- An air-cooled chiller has a condenser of finned copper tubes between two end plates. Design the left one. It carries the tubes, closes that side to air, and joins the condenser to its neighbours.
- Datum: the centre of the fin block, which is 300 mm high and ends 133.7 mm to the left.
- 44 tubes of 9.52 mm are expanded into the plate. They stand in four upright rows of eleven, 22 mm apart, at 25.4 mm pitch. Counted from the rear, rows 1 and 3 run from 120.65 mm below centre to 133.35 mm above; rows 2 and 4 are the reverse.
- U-bends join the tube ends outside, up to 162 mm from centre.
- A wall 49.5 mm ahead and a fan shroud 49.5 mm behind have screw holes 145 mm to the left, 120 mm above and below centre.
- Tubes, fins, shroud and fan weigh 7.7 kg, centred about 87 mm behind the wall. Two end plates share this.
- 2,000 a year.

The plate is a channel of 1.5 mm galvanised steel, laser-cut and bent twice. Its web is 99 mm deep and 300 mm high, so it fills the space from wall to shroud and no air slips round the fins on this side.

The flanges turn outward, so that they cover none of the fins' face. They reach 153 mm from centre, 8 mm past the screws.

The 44 holes are 9.8 mm. Holes of 9.52 mm, the size of the tubes before they are expanded, would leave the tubes no room to slide in. At 9.8 mm the tubes enter with 0.28 mm to spare, and grip when they are expanded. At least 15.6 mm of metal stays between neighbouring holes, and the outer rows keep clear of the bends.

Each flange has two extruded M4 collars, pointing into the channel. They give 2.8 mm of thread, so no nuts are needed among the U-bends.

The hanging mass pulls on the upper wall screws: 7.7 x 9.81 x 87 / 240 = 27 N for both plates together, or about 14 N each. The sheet is ample for that.

CAD program (build123d, mm):

```python
"""Left end plate."""

from math import radians, sin
from build123d import *

RIGHT, BACK, UP = Vector(1, 0, 0), Vector(0, 1, 0), Vector(0, 0, 1)
FRONT = -BACK
CUT = Mode.SUBTRACT
LOW = (Align.CENTER, Align.CENTER, Align.MIN)
SIDES = (-1, 1)
SHEET = 1.5
COLLAR = 1.3
WALL_Y = 72
FINS, FIN_PITCH, FIN_T, FIN_SIZE = 168, 1.6, 0.15, (21.7, 300)
TUBE_D = 9.52
TUBE_PLAY = 0.28  # lets the tubes slide in; their expansion takes it up
TUBE_PITCH = 25.4
ROWS = 4
ROW_TUBES = 11
COIL = Vector(0, 123, 238)
COIL_HALF = ((FINS - 1) * FIN_PITCH + FIN_T) / 2
COIL_FLANGE = 153
COIL_SCREW_X = 145
COIL_SCREW_Z = 120
COIL_DEEP = COIL.Y - WALL_Y - SHEET
CIRCUIT = [COIL + Vector(0, ((ROWS - 1) / 2 - row) * sin(radians(60)), (-1) ** row * (k - (ROW_TUBES - 1.5) / 2)) * TUBE_PITCH
           for row in range(ROWS) for k in range(ROW_TUBES)]  # in the order of flow, against the air; 4.4 kW condense 27 K above the room


def seat(at, way, x_dir=None):
    return Plane(at, x_dir=x_dir, z_dir=way).location


def rods(points, way, d, length, mode=Mode.ADD):
    with Locations(*[seat(p, way) for p in points]):
        Cylinder(d / 2, length, align=LOW, mode=mode)


def bores(points, way, *steps):
    """Stepped holes: (diameter, depth from the mouth)."""
    for d, depth in steps:
        rods(points, way, d, depth, CUT)


def prism(plane, span, outline, mode=Mode.ADD):
    """An outline on XY, XZ or YZ, between two coordinates of the third axis."""
    way = Vector([abs(c) for c in plane.z_dir])
    if isinstance(outline, list):
        outline = Face(Wire.make_polygon(outline))
    extrude(Pos(way * min(span)) * plane.location * outline, abs(span[1] - span[0]), dir=way, mode=mode)


def fold(plane, span, line, t, r=None):
    """Sheet bent along a line, with the metal on the line's left and an inside radius r."""
    p = [Vector(q) for q in line]
    lefts = [UP.cross(b - a).normalized() for a, b in zip(p, p[1:])]
    far = [q + (a + b) * t / (1 + a.dot(b)) for q, a, b in zip(p, lefts[:1] + lefts, lefts + lefts[-1:])]
    with BuildSketch() as section:
        Polygon(*p, *far[::-1], align=None)
        for near, other, a, b in zip(p[1:], far[1:], lefts, lefts[1:]):
            for corner, outer in ((near, a.cross(b).Z > 0), (other, a.cross(b).Z < 0)):
                fillet(section.vertices().sort_by_distance(corner)[0], (r or t) + t * outer)
    prism(plane, span, section.sketch)


def collars(points, way, t, d=4):
    """Extruded and tapped holes."""
    rods(points, way, d + t, t + COLLAR)
    rods(points, way, d, t + COLLAR, CUT)


TUBE_HOLES = [(p.Y - COIL.Y, p.Z - COIL.Z) for p in CIRCUIT]
s = -1

with BuildPart() as plate:
    fold(Plane.XY, (-FIN_SIZE[1] / 2, FIN_SIZE[1] / 2),
         [(COIL_FLANGE, COIL_DEEP), (COIL_HALF, COIL_DEEP), (COIL_HALF, -COIL_DEEP), (COIL_FLANGE, -COIL_DEEP)], SHEET)
    bores([(COIL_HALF, y, z) for y, z in TUBE_HOLES], RIGHT, (TUBE_D + TUBE_PLAY, SHEET))
    for k in SIDES:
        collars([(COIL_SCREW_X, k * COIL_DEEP, t * COIL_SCREW_Z) for t in SIDES], FRONT * k, SHEET)

result = plate.part if s > 0 else mirror(plate.part, Plane.YZ)
```
